Front shell of a hand switch on a classroom toy. Datum: lever pivot on the front face; y up, z toward the user, mm.

The one-piece rotor goes in from behind. Its 1.8 stub reaches z 0. Two lobes, left and right, radius 8.8, stand 0.2 proud. They leave a straight gap 5.28 wide at −20, 0 and 20 degrees. Stop the rotor at ±20; the lever takes 10 N, 27 out.

A 15.2 long detent leaf at y 8.2 pushes upward with its ends.

The back shell, 18 wide and 24 high, meets yours at z −6.7. It brings 1.6 pegs, 3 long, at (±7.1, 10.1); a 3 wide hook at the top, catching at z −3.4; and tongues 9 high that close the sides. Screws of 1.7, heads 3.2 x 1.4, enter from the front at (±7.1, −9.1).

Hold down a circuit board whose front lies at z −6.7. Make 20,000 a year.

This shell is bearing, stop and cover in one, so it is injection-moulded in ABS, parted at the rim.

The face is 1.4 mm thick, with a 2.0 mm hole for the stub. Two windows of 9 mm radius leave a bar 5.2 mm wide between them, and the lobes stop against it. A push of 10 N at 27 mm puts about 23 N on each side of the bar, 5.8 mm from the pivot and close to its ends. That is some 5 MPa in bending.

The windows are as wide as the shell, so walled sides would block the lobes from behind. The sides are therefore open over 9.4 mm, where the back's tongues fill them.

Bosses round the two peg holes also carry the leaf's ends, so the leaf needs no seat of its own. The screws start in recesses 1.5 mm deep, which hide their 1.4 mm heads. Three ribs reach the rim and hold the board. A window in the top wall takes the hook.

The model, in build123d:

```python
"""Switch front."""

import math
from build123d import *

PITCH = 6
DRAFT = 0.5
SCREW_CLEAR = 1.9
BOSS_D = 3.8
RUNNING = 0.2
SWITCH_W = 18
SWITCH_H = 24
SWITCH_WALL = 1.2
SWITCH_FACE = 1.4
FOOT_W = 10.4
FOOT_H = 1
BAR_W = 5.2
WINDOW_R = 9
SIDE_GAP = 9.2
SWITCH_SCREWS, SCREW_RECESS, SIDE_CHAMFER, FOOT_CHAMFER = [(-7.1, -9.1), (7.1, -9.1)], 1.5, 0.6, 0.2
SWITCH_PEGS, PEG_D = [(-7.1, 10.1), (7.1, 10.1)], 1.6
HOOK_W = 3
HOOK_PLAY = 0.1
SWITCH_CATCH = -3.4
SWITCH_SPLIT = -6.7
STUB_D = 1.8
ON_FLOOR = (Align.CENTER, Align.CENTER, Align.MIN)


def drafted(outline, z, angle=DRAFT):
    """A level outline raised or sunk to z; it narrows on the way by the draft angle."""
    start = outline.vertices()[0].Z
    way = Vector(0, 0, math.copysign(1, z - start))
    with BuildPart() as prism:
        extrude(outline, abs(z - start), dir=way)
        if angle:
            draft(prism.faces().filter_by(lambda f: abs(f.normal_at().Z) < 0.5), Plane((0, 0, start), z_dir=way), angle)
    return prism.part


def post(places, d, z0, z1, taper=0, mode=Mode.ADD):
    """Round bosses or holes from z0 to z1, d across at z0."""
    radius, height = d / 2, abs(z1 - z0)
    with Locations(*[Pos(x, y, z0) * Rot(180 * (z1 < z0), 0, 0) for x, y in places]):
        if taper:
            Cone(radius, radius - height * math.tan(math.radians(taper)), height, align=ON_FLOOR, mode=mode)
        else:
            Cylinder(radius, height, align=ON_FLOOR, mode=mode)


def switch_outline(z):
    with BuildSketch(Plane.XY.offset(z)) as outline:
        with Locations((0, FOOT_H / 2)):
            RectangleRounded(SWITCH_W, SWITCH_H - FOOT_H, 0.4)
        Rectangle(FOOT_W, SWITCH_H)
    return outline.sketch


def switch_room(z):
    """Inside both shells: what the walls, the screw bosses and the peg bosses leave."""
    with BuildSketch(Plane.XY.offset(z)) as room:
        Rectangle(SWITCH_W - 2 * SWITCH_WALL, SWITCH_H - 2 * SWITCH_WALL)
        with Locations(*[(x + math.copysign(1, x), y - 1) for x, y in SWITCH_SCREWS]):
            RectangleRounded(8, 8, 2.8, mode=Mode.SUBTRACT)
        with Locations(*[(x + math.copysign(1, x), y + 1) for x, y in SWITCH_PEGS]):
            RectangleRounded(BOSS_D + 2, BOSS_D + 2, BOSS_D / 2, mode=Mode.SUBTRACT)
    return room.sketch


def switch_windows():
    with BuildSketch() as windows:
        Circle(WINDOW_R)
        Rectangle(BAR_W, 3 * WINDOW_R, mode=Mode.SUBTRACT)
        fillet(windows.vertices().filter_by(lambda v: abs(v.Y) > 1), 1.7)
    return windows.sketch


with BuildPart() as front:
    add(drafted(switch_outline(SWITCH_SPLIT), 0))
    with Locations(*[Pos(side * SWITCH_W / 2, 0) * Rot(0, 45, 0) for side in (-1, 1)]):  # chamfers down both sides of the face
        Box(SIDE_CHAMFER * math.sqrt(2), 2 * SWITCH_H, SIDE_CHAMFER * math.sqrt(2), mode=Mode.SUBTRACT)
    chamfer(front.edges().group_by(Axis.Z)[-1].sort_by(Axis.Y)[0], FOOT_CHAMFER)
    add(drafted(switch_room(SWITCH_SPLIT), -SWITCH_FACE), mode=Mode.SUBTRACT)
    extrude(switch_windows(), -SWITCH_FACE, mode=Mode.SUBTRACT)
    post([(0, 0)], 2 * WINDOW_R + 0.12, SWITCH_SPLIT, -SWITCH_FACE, DRAFT, Mode.SUBTRACT)  # room for the lobes
    with BuildSketch():  # the sides are open, so that the lobes go in from behind
        Rectangle(SWITCH_W + 2, SIDE_GAP + 0.2)
        Rectangle(2 * PITCH, 3 * WINDOW_R, mode=Mode.SUBTRACT)
    extrude(amount=SWITCH_SPLIT, taper=DRAFT, mode=Mode.SUBTRACT)
    with BuildSketch():
        with Locations(*[(x + math.copysign(1, x), y - 1) for x, y in SWITCH_SCREWS]):
            RectangleRounded(BOSS_D + 2, BOSS_D + 2, 1.4)
    extrude(amount=-SCREW_RECESS, mode=Mode.SUBTRACT)
    with BuildSketch(Plane.XY.offset(-SWITCH_FACE)):  # ribs that hold the board down
        with Locations((-7.5, 7.3), (7.5, 7.3)):
            Rectangle(1.6, 1.2)
        with Locations((0, -9.5)):
            Rectangle(1.2, 3.2)
    extrude(amount=SWITCH_SPLIT + SWITCH_FACE, taper=DRAFT)
    post([(0, 0)], STUB_D + RUNNING, 0, -SWITCH_FACE, mode=Mode.SUBTRACT)
    post(SWITCH_SCREWS, SCREW_CLEAR + 0.1, SWITCH_SPLIT, 0, DRAFT, Mode.SUBTRACT)
    post(SWITCH_PEGS, PEG_D + 0.15, SWITCH_SPLIT, -SWITCH_FACE, DRAFT, Mode.SUBTRACT)
    with Locations((0, (SWITCH_H - SWITCH_WALL) / 2, SWITCH_CATCH - HOOK_PLAY)):  # window for the back's hook
        Box(HOOK_W + 0.6, SWITCH_WALL + 0.4, 1.6, align=ON_FLOOR, mode=Mode.SUBTRACT)

result = front.part
```
